Design the turning member of a tube cutter's feed. It stays in place lengthwise and drives a nut along the barrel. Zero is the plane where the slide's tail, a 15 x 14 mm steel tube, must stop against this part; positive is toward the knob.

- Clockwise at the knob must push the nut away. The nut is steel, 8 mm long, sized for an M8 x 1.25 thread.
- The nut's travel ends with its front face at -44.35 mm, against a 4.3 x 9 x 0.8 mm washer to be held there. With the cutter fully open, the cutting wheel's edge comes to -48.5 mm.
- Thrust passes to a 12 x 18 x 1 mm washer whose near face is at 2.5 mm, then to a housing wall ending at 6 mm with a 12 mm hole. In front of that wall the housing's bore is 19 mm. On opening, the pull passes to the barrel's end at -0.1 mm, round a 15.7 x 14.7 mm opening.
- The knob has an 8.7 mm square socket from 6.7 to 12.5 mm. Its end floors, 3 mm thick together, have a 5.5 mm hole.
- 2 N m from the hand must give 1,000 N, and the setting must hold.
- 50,000 a year.

Because the screw stays in place, clockwise closing calls for a left-hand thread. M8 x 1.25 has a lead angle of 3.2°, so friction holds it. Greased, with friction of 0.12, thread and thrust face cost 0.70 + 0.90 mm of arm: 2,000 / 1.60 = 1,250 N.

One flange, 18 x 2.5 mm, does three jobs: its front stops the slide and, on opening, bears on the barrel's end; its back bears on the thrust washer. Inside the rounded rim that leaves 119 mm², at about 10.5 MPa. The journal is 11.94 mm, to run in the 12 mm hole. An 8.5 mm square, 5.8 mm long, takes the knob.

Both ends are tapped: M4 at the tip for the stop washer's screw and M5 in the square for the knob's. The weakest section is the thread's root over the M4 hole, at 1,250 / 20 = 62 MPa.

C45 is cold headed and the thread rolled, with a run-out before the flange. Journal and thrust face are ground.

CAD program (FreeCAD, mm):

```python
"""Feed screw."""

import FreeCAD as App
import Part
from FreeCAD import Vector

WHEEL_OPEN, WHEEL_SHUT = 2.2, 35.45
SLIDE_BACK = 63.5
NUT_L = 8
NUT_BEHIND = 3
NUT_PLAY = 0.1
FEED_D, FEED_PITCH = 8, 1.25
FLANGE_D = 18
FLANGE_T = 2.5
JOURNAL_D = 11.94
SQUARE = 8.5
SQUARE_R = 1
THRUST_T = 1
RETAINER_WALL = 2.5
STOP_SCREW = (4, 8)  # ISO 7380 M4 x 8, with a head 2.2 mm high
KNOB_SCREW = (5, 10)  # ISO 7045 M5 x 10
STOP_HOLE, KNOB_HOLE = (3.3, 9, 12), (4.2, 8.5, 11)  # drill, depth of thread, depth drilled
NECK_X = -40.8
KNOB_END = -81
KNOB_GAP = 0.7
SOCKET_FLOOR = 1.4
CAP_FLOOR = 1.6
CAP_HOLE_DEEP = 4.2
FLANGE_X = WHEEL_OPEN - SLIDE_BACK  # the slide bottoms on the flange
NUT_GAP = NUT_L + NUT_PLAY
NUT_FRONT = NUT_BEHIND + NUT_GAP - SLIDE_BACK
TIP_X = WHEEL_SHUT + NUT_FRONT  # the nut meets the stop washer; at full opening the wheel's edge stays over 1 mm from the stop screw's head
FEED_L = TIP_X - FLANGE_X
FEED_BLANK = FEED_D - 0.65 * FEED_PITCH
SHOULDER = FLANGE_T + THRUST_T + RETAINER_WALL + KNOB_GAP  # from the flange's front to the square
SKIRT_DEEP = NECK_X - FLANGE_X + SHOULDER
BOSS_END = NECK_X - KNOB_END - CAP_HOLE_DEEP - CAP_FLOOR
SQUARE_L = BOSS_END - SOCKET_FLOOR - SKIRT_DEEP

neck, rim, journal = FEED_BLANK / 2, FLANGE_D / 2, JOURNAL_D / 2

profile = [
    (0, -FEED_L), (neck, -FEED_L), (FEED_D / 2, 0.4 - FEED_L), (FEED_D / 2, -FEED_PITCH),
    (neck, -FEED_PITCH), (neck, 0), (rim, 0), (rim, FLANGE_T),
    (journal, FLANGE_T), (journal, SHOULDER), (0, SHOULDER), (0, -FEED_L),
]
outline = Part.makePolygon([Vector(x, 0, z) for x, z in profile])
screw = Part.Face(outline).revolve(Vector(0, 0, 0), Vector(0, 0, 1), 360)

# The neck's root and the flange's rim
for radius, r, heights in ((0.5, neck, (0,)), (0.4, rim, (0, FLANGE_T))):
    edges = [
        e for e in screw.Edges
        if isinstance(e.Curve, Part.Circle)
        and abs(e.Curve.Radius - r) < 1e-4
        and any(abs(e.Curve.Center.z - z) < 1e-4 for z in heights)
    ]
    screw = screw.makeFillet(radius, edges)

square = Part.makeBox(SQUARE, SQUARE, SQUARE_L, Vector(-SQUARE / 2, -SQUARE / 2, SHOULDER))
square = square.makeFillet(SQUARE_R, [e for e in square.Edges if e.BoundBox.ZLength > SQUARE_L / 2])
screw = screw.fuse(square).removeSplitter()

# Tapped for the stop screw and the knob screw
for end, inward, (d, _), (drill, thread, deep) in (
    (-FEED_L, Vector(0, 0, 1), STOP_SCREW, STOP_HOLE),
    (SHOULDER + SQUARE_L, Vector(0, 0, -1), KNOB_SCREW, KNOB_HOLE),
):
    start = Vector(0, 0, end)
    screw = screw.cut(Part.makeCylinder(drill / 2, deep, start, inward))
    screw = screw.cut(Part.makeCylinder(d / 2, thread, start, inward))

result = screw
Part.show(result)
```
